- Four of these hold a centrifuge's polyethylene bowl on an iron deck, and must let the bowl grow with heat. Datum: deck surface, z = 0.
- An M6 screw with a 12 mm head runs down the axis into the deck. It must stay tight for years.
- The bowl's floor lies on the deck. It is 6 mm thick and has a 17 mm hole here, 132 mm from the bowl's centre.
- A rubber washer, 16 x 28 x 4 mm, lies on the floor round the hole and seals when squeezed to 3.2 mm.
- Lifting the machine by its front handle pulls the bowl up with about 250 N at each front screw: 300 N × 311 / 187, shared by two.
- Rooms of 2 to 40 °C; spilled samples, and wiping with 70% ethanol.
- 4,000 a year.

Polyethylene creeps, so a screw tightened on it would soon be loose. This bush stands on the deck and takes the screw's clamping force in metal.

Its length under the rim sets the seal: 6 mm of floor plus 3.2 mm of squeezed washer makes 9.2 mm, however hard the screw is driven. The 28 mm rim covers the washer fully. A 250 N pull then presses the plastic with 250 / 389 mm² = 0.6 MPa.

The body is 16 mm across, which fits the washer and leaves 0.5 mm all round in the bowl's hole. Over 20 °C the bowl grows by about 132 × 0.00015 × 20 = 0.4 mm at this radius, so it can move without pushing on the bush. The bore is 6.6 mm, and the rim is 2.5 mm thick.

It is a plain round part, turned from bar. Stainless 303 cuts freely and needs no plating against spills and ethanol.

The model, in build123d:

```python
"""Bowl bush."""

from build123d import *

CLEAR = {2: 2.4, 3: 3.4, 4: 4.5, 5: 5.8, 6: 6.6}  # clearance holes, by thread
SEAL_SQUEEZED = 3.2
ANCHOR_D = 16
ANCHOR_RIM = 28
ANCHOR_RIM_T = 2.5
BOWL_WALL = 6
ANCHOR_L = BOWL_WALL + SEAL_SQUEEZED


def outline(*corners):
    """A face through corners (x, y) or (x, y, fillet radius)."""
    with BuildSketch() as sketch:
        with BuildLine():
            Polyline([c[:2] for c in corners], close=True)
        make_face()
        for x, y, radius in (c for c in corners if len(c) == 3):
            fillet(sketch.vertices().sort_by_distance((x, y))[0], radius)
    return sketch.sketch


def turned(*corners):
    """A body of revolution about z through corners (r, z) or (r, z, fillet radius)."""
    with BuildPart() as body:
        with BuildSketch(Plane.XZ):
            add(outline(*corners))
        revolve()
    return body.part


bore, top = CLEAR[6] / 2, ANCHOR_L + ANCHOR_RIM_T

result = turned((bore, 0), (ANCHOR_D / 2 - 0.5, 0), (ANCHOR_D / 2, 0.5), (ANCHOR_D / 2, ANCHOR_L), (ANCHOR_RIM / 2, ANCHOR_L), (ANCHOR_RIM / 2, top), (bore, top))
```
